Design the compound gear that drives the output gear in a small four-stage gearbox. It turns on a fixed 2 mm steel pin at up to 800 rpm.

Heights are along that pin from the gearbox's middle plane. All gears are module 0.5, 20 degrees.
- Input, 2:1 down: a 15-tooth pinion, shift +0.2, 11.25 mm away, reaching up to 4.9 mm.
- Output, 4:1 down: a 36-tooth gear, shift −0.55, on the same distant line, from 5.3 to 7.7 mm; tips 18.55 mm and roots 16.2 mm across.
- Below: the hub of another gear, 4.3 mm across at its end, ends at 3.45 mm, and the motor's pinion reaches up to 3.15 mm.
- Above: a thrust boss, 3.4 mm across, at 7.85 mm. Float 0.15 mm each way.
- Output torque 80 mN m when the wheel is held.
- Greased, in a closed case indoors.
- 16,000 a year.

The last stage is the most loaded: 80 mN m on a 9 mm pitch radius puts 8.9 N on this gear's small teeth. Ratio and centres call for 9 teeth there and 30 on the input.

At 20 degrees a 9-tooth pinion is undercut unless it is shifted by about 0.47 module. It gets +0.55, which thickens the teeth at the root and leaves 0.8 mm of wall round the 2.1 mm bore. The pinion is 2.8 mm long and covers the mating gear's full face when both sit in the middle of their float.

The 30-tooth wheel sees only 20 / 7.5 = 2.7 N, so a 1.3 mm face is enough. It lies from 3.6 to 4.9 mm, 0.45 mm above the motor's pinion and 0.4 mm below the output gear.

Both gears are one acetal moulding, which keeps them in phase and runs well on greased steel. The gate sits in a 0.4 mm well in the back, outside the thrust face.

The model, in build123d:

```python
"""Third gear."""

import functools
import math
from build123d import *

DRAFT = 1
LEAD_IN = 0.3
SLIP = 0.1  # lets the gear turn on its pin
PIN_D = 2
MODULE = 0.5
PRESSURE_ANGLE = 20
BACKLASH = 0.1
MOTOR_TEETH = 10
PINION_TEETH, WHEEL_TEETH = 15, 30
LAST_TEETH, OUTPUT_TEETH = 9, 36
TOOTH_FORMS = {MOTOR_TEETH: (0.4, 0.9, 1.35), LAST_TEETH: (0.55, 0.9, 1.35), PINION_TEETH: (0.2, 1.1, 1.35), WHEEL_TEETH: (-0.2, 1.1, 1.35), OUTPUT_TEETH: (-0.55, 1.1, 1.25)}
ROOT_ROUND = 0.15  # least height of the round between two flanks
GEAR_BORE = PIN_D + SLIP
THIRD_Z = (3.6, 4.9)
OUTPUT_Z = (5.3, 7.7)
GATE_WELL = (1.8, 0.4)  # keeps a torn gate under the gear's face
GATE_X = 3.5  # outside the thrust faces


def tan(degrees):
    return math.tan(math.radians(degrees))


def polar(radius, degrees):
    return radius * math.cos(math.radians(degrees)), radius * math.sin(math.radians(degrees))


def post(d, start, end, draft=DRAFT):
    """A round boss or core pin along z, d across at its start and drafted toward its end."""
    length = abs(end - start)
    return Solid.make_cone(d / 2, d / 2 - length * tan(draft), length, Plane((0, 0, start), z_dir=(0, 0, end - start)))


def rod(d, start, end):
    return Solid.make_cylinder(d / 2, abs(end - start), Plane.XY.offset(min(start, end)))


def mouth(d, z, way):
    """The lead-in of a hole that runs from z toward way."""
    return Solid.make_cone(d / 2 + LEAD_IN, d / 2 - LEAD_IN, 2 * LEAD_IN, Plane((0, 0, z), z_dir=(0, 0, way)))


def gear_outline(teeth):
    """An involute spur gear with round roots and a tooth on +x."""
    (shift, addendum, dedendum), angle = TOOTH_FORMS[teeth], math.radians(PRESSURE_ANGLE)
    pitch = MODULE * teeth / 2
    base, root, tip = pitch * math.cos(angle), pitch + MODULE * (shift - dedendum), pitch + MODULE * (shift + addendum)
    thickness = MODULE * (math.pi / 2 + 2 * shift * math.tan(angle)) - (BACKLASH if shift < 0 else 0)

    def half_tooth(r):
        roll = math.acos(min(base / r, 1))
        return math.degrees(thickness / 2 / pitch + math.tan(angle) - angle - math.tan(roll) + roll)

    start, step = max(base, root + ROOT_ROUND), 360 / teeth
    flank = (start, (2 * start + tip) / 3, tip)
    with BuildSketch() as gear:
        with BuildLine():
            for k in range(teeth):
                for side in (-1, 1):
                    ThreePointArc(*(polar(r, k * step + side * half_tooth(r)) for r in flank))
                CenterArc((0, 0), tip, k * step - half_tooth(tip), 2 * half_tooth(tip))
                ThreePointArc(polar(start, k * step + half_tooth(start)), polar(root, (k + 0.5) * step), polar(start, (k + 1) * step - half_tooth(start)))
        make_face()
    return gear.sketch


@functools.cache
def toothed(teeth, low, high):
    with BuildPart() as gear:
        extrude(gear_outline(teeth).moved(Pos(Z=low)), amount=high - low, dir=(0, 0, 1))
    return gear.part


def gate_well(way=1):
    """The dimple round a pin gate, sunk toward way."""
    return post(GATE_WELL[0], 0, way * GATE_WELL[1], 20 * DRAFT)


low, top = THIRD_Z[0], OUTPUT_Z[1]
with BuildPart() as gear:
    add(toothed(WHEEL_TEETH, *THIRD_Z))
    add(toothed(LAST_TEETH, THIRD_Z[1], top))
    add(rod(GEAR_BORE, low, top), mode=Mode.SUBTRACT)
    add(mouth(GEAR_BORE, low, 1), mode=Mode.SUBTRACT)
    with Locations((GATE_X, 0, low)):
        add(gate_well(), mode=Mode.SUBTRACT)

result = gear.part
```
